This piece closes each end of a robot's battery bay and carries a laser scanner. x is from the middle, z from the floor, distances ahead from the ends of the side walls.

- Side walls: M5 threads at x ±103.2, z 88 and 122.
- Base plate top at z 25.4.
- Battery, 16 kg, held at its M6 threads at x ±20, z 100.
- Scanner: 51 mm square, base at z 143.5, centre 33 ahead, M3 threads at x ±20.
- Fixing points for M4 screws: bumper bracket x ±85, z 74; charging block x ±25, z 45; sounder x -93 and -37, z 103.5.
- Below z 75 the casters swing to within x ±103.
- A hard bump pushes the bracket back with 4.5 kN. That may bend the piece, but the battery must stay held.
- One piece for both ends, 800 a year.

Everything here hangs on one upright plane except the scanner, which needs a level seat. So I cut one plate from 4.76 mm S235 by laser and bend a 63 mm wide tongue out of its top edge as the scanner's shelf. The shelf's top is at z 143.5, with two 3.4 mm holes for screws from below.

The plate is 222 mm wide where it meets the wall screws, but only 192 below z 78, which leaves the casters about 7 mm. It ends 1 mm above the base plate.

4.76 mm holds M4 threads, so bracket, block and sounder need no nuts behind the plate, where the battery is. Walls and battery get clearance holes. In a hard bump the foot below the wall screws may take a set; the battery's screws lie higher, between the wall screws, and keep their hold.

The model, in build123d:

```python
"""End plate, as it stands at the front. y = 0 is the robot's middle and ahead is -y, so the side walls end at y = -335."""

from itertools import pairwise
from build123d import *

SIDES = (1, -1)
STOUT = 4.76
PLATE = 6.35
WALL = 9.53
STOUT_R = 5
CLEAR = {3: 3.4, 4: 4.5, 5: 5.5, 6: 6.6, 8: 9}
SPEAKER_X = -65
SPEAKER_Z = 103.5
SCANNER = 51
SCANNER_Y = 368
SCANNER_Z = 143.5
BASE_Z = 19
WALL_X = 108
WALL_Y = 335
FLOOR = BASE_Z + PLATE
SWIVEL_NOTCH_Z = 72
END_SCREW_Z = (88, 122)
WALL_MID = WALL_X - WALL / 2
BATTERY_SCREWS = ((-20, 100), (20, 100))
END_PLATE_X = 111
END_PLATE_FOOT_X = 96
NOSE_SCREWS, BLOCK_SCREWS = ((-85, 74), (85, 74)), ((-25, 45), (25, 45))
SOUNDER_EARS = 56
SCANNER_HOLES = 40
END_SCREWS = [(s * WALL_MID, z) for s in SIDES for z in END_SCREW_Z]
SOUNDER_SCREWS = [(SPEAKER_X + s * SOUNDER_EARS / 2, SPEAKER_Z) for s in SIDES]
ON_BASE = (Align.CENTER, Align.CENTER, Align.MIN)


def holes(points, d):
    with Locations(*points):
        Circle(d / 2, mode=Mode.SUBTRACT)


def panel(x0, x1, y0, y1, radius=0, mode=Mode.ADD):
    with Locations(((x0 + x1) / 2, (y0 + y1) / 2)):
        if radius:
            RectangleRounded(abs(x1 - x0), abs(y1 - y0), radius, mode=mode)
        else:
            Rectangle(abs(x1 - x0), abs(y1 - y0), mode=mode)


def rod(d, z0, z1, points=((0, 0),), mode=Mode.ADD):
    with Locations(*[(x, y, z0) for x, y in points]):
        Cylinder(d / 2, z1 - z0, align=ON_BASE, mode=mode)


def bore(d, z0, z1, points=((0, 0),)):
    rod(d, z0, z1, points, Mode.SUBTRACT)


def outline(*corners):
    """A polygon; a third number rounds that corner."""
    with BuildSketch() as shape:
        Polygon(*[c[:2] for c in corners], align=None)
        for x, y, radius in (c for c in corners if len(c) > 2):
            fillet(shape.vertices().sort_by_distance((x, y, 0))[0], radius)
    return shape.sketch


def bent(thickness, radius, *line):
    """The section of a bent strip that lies to the left of a line."""
    spots = [Vector(p) for p in line]
    lefts = [(b - a).normalized().rotate(Axis.Z, 90) for a, b in pairwise(spots)]
    near, far = [], []
    for spot, m, n in zip(spots, [lefts[0], *lefts], [*lefts, lefts[-1]]):
        other, turn = spot + (m + n) * (thickness / (1 + m.dot(n))), m.cross(n).Z
        near.append((spot.X, spot.Y, radius + thickness * (turn > 0))[:3 if abs(turn) > 0.01 else 2])
        far.append((other.X, other.Y, radius + thickness * (turn < 0))[:3 if abs(turn) > 0.01 else 2])
    return outline(*near, *reversed(far))


shelf, shoulder = SCANNER / 2 + 6, SCANNER_Z - STOUT - STOUT_R - 3
with BuildPart() as plate:
    with BuildSketch(Plane.XZ.offset(WALL_Y)):
        panel(-END_PLATE_X, END_PLATE_X, SWIVEL_NOTCH_Z + 6, shoulder, 4)
        panel(-END_PLATE_FOOT_X, END_PLATE_FOOT_X, FLOOR + 1, shoulder, 4)
        holes(END_SCREWS, CLEAR[5])
        holes(BATTERY_SCREWS, CLEAR[6])
        holes([*NOSE_SCREWS, *BLOCK_SCREWS, *SOUNDER_SCREWS], 4)
    extrude(amount=STOUT)
    extrude(Plane.YZ * bent(STOUT, STOUT_R, (-WALL_Y, shoulder - 5), (-WALL_Y, SCANNER_Z), (-SCANNER_Y - SCANNER / 2, SCANNER_Z)), shelf, both=True)
    bore(CLEAR[3], SCANNER_Z - STOUT, SCANNER_Z, [(s * SCANNER_HOLES / 2, -SCANNER_Y) for s in SIDES])

result = plate.part
```
